Two ceramic tiles lie side by side in a burner box and need support where they meet. The same support must carry three threaded posts for the frame above.

Datum: the ledge on which the tiles lie, at the middle of the seam.

- The box is 228 mm long inside below the ledge. Its ledge rounds down into the walls with a 4.6 mm radius.
- The support's top is level with the ledge.
- Each tile's gasket starts 2.2 mm from the seam's centreline and needs about 10 mm of flat bearing.
- Posts: 4.2 mm in diameter, at the middle and 98 mm to each side along the seam, welded in from below.
- Both ends are welded gas-tight to the 0.91 mm stainless box.
- A baffle below reaches to 25 mm under the ledge.
- About 250 °C. 4,000 a year, two per grill.

Sealing the ends settles the shape. A bar cut to the 228 mm between the walls would miss the ledge's rounded shoulder by more than a millimetre at the top, too wide a gap to weld on 0.91 mm sheet. So the bar is 227.8 mm long with a tongue at each end, 23 mm wide, that reaches 1.3 mm past the wall line and comes within about 0.1 mm of the shoulder.

The section is a channel, open downward, 30 mm wide and 14 mm deep. Its flanges stiffen it and stay 11 mm above the baffle. Between the bends the top is flat for 12.2 mm each side of centre, which gives each gasket 10 mm of bearing.

Three 4.2 mm holes take the posts; the open underside lets a torch reach them. It is stainless 304, 1.21 mm, laser cut and folded, so it welds to the box like for like.

CAD program (CadQuery, mm):

```python
"""Seam bar. Z = 0 is the underside of its top sheet, 1.21 mm below the ledge."""

import cadquery as cq

BASE = (True, True, False)
SHEET = 1.21
BEND_R = 1.6
PAN_SIZE = (216, 228)
SCREW_PITCH = 98
SEAM_BAR = (30, 14)
POST_D = 4.2
SEAM_TONGUE = (23, 1.3)  # width and reach: each end of the bar runs on to the seat's rounded shoulder, where it is welded
POSTS = [(0, k * SCREW_PITCH) for k in (-1, 0, 1)]


def bar(width, height, radius):
    """A block on the bar's open underside, with its two long top edges rounded."""
    return (
        cq.Workplane("XY", origin=(0, 0, z))
        .box(width, PAN_SIZE[1] - 0.2, height, centered=BASE)
        .edges("|Y and >Z")
        .fillet(radius)
    )


z = SHEET - SEAM_BAR[1]
seam_bar = bar(SEAM_BAR[0], SEAM_BAR[1], BEND_R + SHEET).cut(
    bar(SEAM_BAR[0] - 2 * SHEET, SEAM_BAR[1] - SHEET, BEND_R)
)
tongue = cq.Workplane("XY").box(
    SEAM_TONGUE[0], PAN_SIZE[1] + 2 * SEAM_TONGUE[1], SHEET, centered=BASE
)

result = (
    seam_bar.union(tongue)
    .copyWorkplane(cq.Workplane("XY", origin=(0, 0, SHEET)))
    .pushPoints(POSTS)
    .hole(POST_D, 3)
)
```
